On top of a robot's boom an energy chain rolls back and forth. Its lower run needs a bed that keeps it in line.

- Chain: 108 wide, 52 high, about 5 kg a metre with its leads.
- From the screws of its fixed end, the lower run lies up to 790 forward.
- The fixed end has two holes for M5, 76 apart across the chain.
- The boom's top is flat and 250 wide. A rack's seat begins 66 to one side of the chain's middle. The boom ends 890 forward of the fixed end's screws.
- Spatter falls on it, and the chain rubs it all day.
- 24 a year.

Paint would be rubbed off by the chain, so I use 2 mm galvanised sheet, cut by laser and folded into a shallow channel. It needs no coating afterwards.

Outside it is 128 wide. That leaves 2 mm to the rack's seat, and inside the chain has 8 mm on each side. The walls are 40 high. They reach past the middle of the chain's 52, so it can't climb out, yet its top stays open.

The length is 920: 40 behind the fixed end's screws and 880 in front, which holds the 790 of lower run and stops 10 short of the boom's end.

Four 5.5 holes lie 840 apart along and 76 across. The rear pair matches the chain's fixed end, so the same two screws hold chain and tray.

The model, in CadQuery:

```python
"""Boom tray."""

import cadquery as cq

CLEAR = {3: 3.4, 4: 4.5, 5: 5.5, 6: 6.6, 8: 9, 10: 11, 12: 13.5, 16: 17.5, 20: 22}  # ISO 273 clearance holes
TRAY_T = 2
Y_TRAY = (920, 128, 40)
Y_TRAY_SCREWS = (840, 76)


def channel(length, w, h, t, screws, d):
    """A folded tray along x, its floor on z = 0."""
    inside = (
        cq.Workplane("XY", origin=(0, 0, t))
        .box(length, w - 2 * t, h, centered=(True, True, False))
        .faces("<Z").edges("|X").fillet(t)
    )
    return (
        cq.Workplane("XY")
        .box(length, w, h, centered=(True, True, False))
        .faces("<Z").edges("|X").fillet(2 * t)
        .cut(inside)
        .faces("<Z").workplane(origin=(0, 0, 0))
        .rarray(*screws, 2, 2)
        .hole(d)
    )


result = channel(*Y_TRAY, TRAY_T, Y_TRAY_SCREWS, CLEAR[5])
```
